This piece closes one end of the steel base under a 167 kg battery tower and passes the load to two levelling feet. Datum: middle of the base at its lower edge; x towards this end, y across, z up.

- The tower above is 298 mm deep, ends at x = 292.5 and has upright corners of radius 10.
- The base's deck is 1.5 mm sheet. Its top is at z = 71 and ends at x = 289.5. Its front and back walls have outer faces at y = ±149 and end at x = 273.5; their bottom lips are 14 wide and 1.5 thick.
- Feet: M10, at x = 262.5, y = ±118. Each screws into a hexagon weld nut (DIN 929) on top of this piece and pushes up with 410 N, or 820 N if the tower rocks on two.
- Keep clear above z = 30 where x is below 270.
- Garage floor, damp.
- 100,000 a year; the same piece should serve both ends.

The feet stand inboard of the end wall, so their load has to travel sideways into the walls. I fold wall and foot flange from one piece of 3 mm S355 in a progressive die, which suits 100,000 a year.

The wall is 71 high and wraps round both corners at an outside radius of 10, to meet the deck's walls at x = 273.5. The flange lies on the deck's lips at z = 1.5. It has 12.5 mm holes for the feet and, at its inner edge, two upturned tabs 24 wide that lie against the deck's front and back walls and share the load. The holes are sized by the weld nuts, whose centring collar of 12.5 mm an 11 mm clearance hole would miss by 1.5 mm. Their tolerance is +0.1/0.

The stress under a foot's 410 N is estimated at 145 MPa with 11 mm holes; the 12.5 mm ones leave 36 mm of the flange's width beside them instead of 37.5 mm, which makes it about 151 MPa. On two feet that doubles to 302 MPa, still under the steel's 355 MPa; it is to be tested. Reliefs beside the lower bend separate it from the round corners. The piece is symmetrical, so a half turn makes the other end. Bare S355 would rust on a damp floor, so the base is painted once it is welded.

The part in build123d (millimetres):

```python
"""Base end. The right end wall with its two round corners, and a flange for the feet whose tabs lead their load into the deck's walls."""

from build123d import *

SIDES = (-1, 1)
SHEET = 1.5
WIDTH, DEPTH = 585, 298
BASE_H = 71
CORNER_R = 10
SLEEVE_X = 272.5  # half the length of the tower's housings, without their end covers
END_SEAM = 2
BASE_END_T, BASE_SEAM_X, BASE_FLANGE_X = 3, SLEEVE_X + END_SEAM / 2, 244
BASE_TAB_W, BASE_TAB_H = 24, 28  # spot welded to the deck's front and back
FOOT_X = 262.5
FOOT_Y = 118
FOOT_HOLE = 12.5  # +0.1/0, takes the centring collar of a weld nut M10, DIN 929


def rounds(d, *spots):
    with BuildSketch(mode=Mode.PRIVATE) as sketch:
        with Locations(*spots or [(0, 0)]):
            Circle(d / 2)
    return sketch.sketch


def pads(w, h, r, *spots):
    with BuildSketch(mode=Mode.PRIVATE) as sketch:
        with Locations(*spots or [(0, 0)]):
            RectangleRounded(w, h, r) if r else Rectangle(w, h)
    return sketch.sketch


def outline(*corners):
    """A polygon through (x, y), or (x, y, radius) where the corner is round."""
    if sum(a[0] * b[1] - b[0] * a[1] for a, b in zip(corners, (*corners[1:], corners[0]))) < 0:
        corners = corners[::-1]
    with BuildSketch(mode=Mode.PRIVATE) as sketch:
        Polygon(*[corner[:2] for corner in corners], align=None)
        for x, y, radius in (corner for corner in corners if len(corner) == 3):
            fillet(sketch.vertices().sort_by_distance((x, y, 0))[0], radius)
    return sketch.sketch


def folded(t, r, *path):
    """The section of a sheet of thickness t, bent with inner radius r. The path is one face of it, with the metal on its left."""
    points = [Vector(*point) for point in path]
    ways = [(b - a).normalized() for a, b in zip(points, points[1:])]
    near, far = [], []
    for point, before, after in zip(points, [ways[0], *ways], [*ways, ways[-1]]):
        mitre = Vector(-before.Y - after.Y, before.X + after.X) * (t / (1 + before.dot(after)))
        turn = before.cross(after).Z
        radii = [(), ()] if abs(turn) < 1e-9 else [(r + t,), (r,)] if turn > 0 else [(r,), (r + t,)]
        near.append((point.X, point.Y, *radii[0]))
        far.append((point.X + mitre.X, point.Y + mitre.Y, *radii[1]))
    return outline(*near, *far[::-1])


def boss(plane, sketch, height, draft=0, tip=0, mode=Mode.ADD):
    """Extrudes the sketch from the plane, narrowing by the draft angle, with a radius round its tip."""
    with BuildPart(mode=Mode.PRIVATE) as feature:
        extrude(sketch, amount=height, taper=draft)
        if tip:
            fillet(feature.edges().group_by(Axis.Z, tol_digits=3)[-1], tip)
    add(plane.location * feature.part, mode=mode)


def across(plane, sketch, width, mode=Mode.ADD):
    """Extrudes the sketch evenly to both sides of the plane."""
    boss(plane.offset(-width / 2), sketch, width, mode=mode)


def pierce(plane, sketch):
    across(plane, sketch, 2 * WIDTH, Mode.SUBTRACT)


x, y, neck = WIDTH / 2, DEPTH / 2, DEPTH - 2 * CORNER_R - 2 * BASE_END_T - 6
tab_y = y - SHEET
with BuildPart() as end:
    boss(Plane.XY, folded(BASE_END_T, CORNER_R - BASE_END_T, (BASE_SEAM_X, -y), (x, -y), (x, y), (BASE_SEAM_X, y)), BASE_H)
    pierce(Plane.YZ, pads(neck + 2 * BASE_END_T, 2 * (SHEET + 2 * BASE_END_T + 1), 1))  # bend reliefs
    across(Plane.XZ, folded(BASE_END_T, BASE_END_T, (BASE_FLANGE_X, SHEET), (x, SHEET), (x, BASE_H / 2)), neck)
    boss(Plane.YZ.offset(BASE_FLANGE_X), folded(BASE_END_T, BASE_END_T, (-tab_y, BASE_TAB_H), (-tab_y, SHEET), (tab_y, SHEET), (tab_y, BASE_TAB_H)), BASE_TAB_W)
    pierce(Plane.XY, rounds(FOOT_HOLE, *[(FOOT_X, side * FOOT_Y) for side in SIDES]))

result = end.part
```
